- The seat in which a replaceable emitter seals and locks, in the floor of an air duct. Six a bar, 30,000 a year.
- Datum: the ABS housing's underside, on the emitter's axis, up positive.
- Housing: 14.2 mm hole through a 2.5 mm floor; from below, a recess 17.2 mm across and 1 mm deep, with a 6.4 mm wide ear reaching 10.2 mm along the bar.
- Emitter: an 8.5 × 1.5 mm O-ring at height 2, on an 8.6 mm groove in a 10.7 mm stem that ends at height 4; above the stem a 7.6 mm neck with two lugs, 10.6 mm across, 3.6 wide and 1.8 high. Locked, the lugs' undersides are at 6.5. It can be pushed up 0.7 mm.
- Motion: in with the lugs across the bar, then a quarter turn, held against working loose.
- Load: 15 N from a spring, plus 0.6 MPa on the O-ring's bore.
- Clean dry air, and ozone from the emitter; no grease; 0 to 50 °C.

A bayonet needs ramps and stops inside the duct, where no cutter reaches, so they are moulded on a separate piece. ABS V0 is cemented to the ABS housing; the flange and the 14 mm body give the bond its area. Ozone attacks the rubber in ABS and can crack it under lasting load. Flowing air carries the ozone away from the seat, but with the air off it can drift in. That is still open: cemented seats must be aged in ozone at 50 °C with the emitter's full load on them, then checked for cracks and leaks, before the grade is settled.

The bore is 11 mm, which squeezes the O-ring by 0.3 mm, or 20%. It widens at the mouth so that the ring slides in. Above it a 1.7 mm ledge has a keyhole: 8 mm for the neck and 4 mm slots for the lugs, with 0.5 mm lead-ins.

On top, ramps 0.5 mm high hold the turned lugs; the 0.7 mm push clears them. Solid blocks end the turn both ways. Air and spring put 57 + 15 = 72 N on two lug faces of 4.7 mm², or 7.7 MPa. The flange's ear sets the slots across the bar. Every feature lies in the line of draw, so the mould needs no slides.

The part in build123d (millimetres):

```python
"""Socket."""

from build123d import *

BOTTOM = 6.5
WALL, PLAY = 2, 0.2
SEAL_D = 11
NECK_D, LUG_W, LUG_H, DETENT, LEAD_IN = 7.6, 3.6, 1.8, 0.5, 0.5
SOCKET_D, SOCKET_H, LEDGE_Z, FLANGE_D, FLANGE_T, KEY_D, KEY_X = 14, 6.5, 4.8, 17, 1, 6.2, 7
LUG_Z = BOTTOM + SOCKET_H
NECK_TOP = LUG_Z + LUG_H
UP = (Align.CENTER, Align.CENTER, Align.MIN)


def band(u0, u1, v0, v1, mode=Mode.ADD):
    """A rectangle between its four sides."""
    with Locations(((u0 + u1) / 2, (v0 + v1) / 2)):
        Rectangle(u1 - u0, v1 - v0, mode=mode)


def turned(*points):
    """A solid of revolution about Z from (radius, z) corners."""
    with BuildPart() as part:
        with BuildSketch(Plane.XZ):
            Polygon(*points, align=None)
        revolve(axis=Axis.Z)
    return part.part


def flange_outline(grow=0):
    """A socket's flange, with the ear that keys it."""
    with BuildSketch() as flange:
        Circle(FLANGE_D / 2 + grow)
        with Locations((KEY_X / 2, 0)):
            SlotCenterToCenter(KEY_X, KEY_D + 2 * grow)
    return flange.sketch


def socket_body():
    """A socket without its bore and slots."""
    flank, r = LUG_W / 2, SOCKET_D / 2 - 0.06
    with BuildPart() as body:
        with BuildSketch(Plane.YZ):  # detent ramp, and a block that ends the turn both ways
            with Locations((0, SOCKET_H)):
                Polygon((-flank - 1.9, 0), (-flank - 0.1, 0), (-flank - 0.5, DETENT), (-flank - 0.9, DETENT), align=None)
                band(flank, SOCKET_D / 2, 0, LUG_H)
        catch = extrude(amount=r)
        add(catch.rotate(Axis.Z, 180))
        Cylinder(r, NECK_TOP, align=UP, mode=Mode.INTERSECT)
        with BuildSketch():
            add(flange_outline())
        extrude(amount=FLANGE_T)
        with Locations((0, 0, FLANGE_T)):
            Cone(SOCKET_D / 2, r, SOCKET_H - FLANGE_T, align=UP)
    return body.part


def socket_bore():
    """The seal's bore, and the funnel that leads neck and lugs into the keyhole."""
    r, neck, slot = SEAL_D / 2, NECK_D / 2 + PLAY, LUG_W + 2 * PLAY
    with BuildPart() as bore:
        with BuildSketch(Plane.XZ), Locations((0, LEDGE_Z)):
            Trapezoid(slot + 2 * LEAD_IN, LEAD_IN, 45, align=(Align.CENTER, Align.MIN))
        extrude(amount=r, both=True)
        Cylinder(r - 0.02, SOCKET_H, align=UP, mode=Mode.INTERSECT)
        add(turned((0, 0), (r + 0.4, 0), (r + 0.02, 0.8), (r - 0.02, LEDGE_Z), (neck + LEAD_IN, LEDGE_Z),
                   (neck, LEDGE_Z + LEAD_IN), (0, LEDGE_Z + LEAD_IN)))
    return bore.part


with BuildPart() as socket:
    add(socket_body())
    add(socket_bore(), mode=Mode.SUBTRACT)
    with BuildSketch(Plane.XY.offset(LEDGE_Z + LEAD_IN)):  # keyhole for neck and lugs
        Rectangle(LUG_W + 2 * PLAY, SEAL_D)
        Circle(SEAL_D / 2 - 0.02, mode=Mode.INTERSECT)
        Circle(NECK_D / 2 + PLAY)
    extrude(amount=WALL + LUG_H, taper=-0.6, mode=Mode.SUBTRACT)

result = socket.part
```
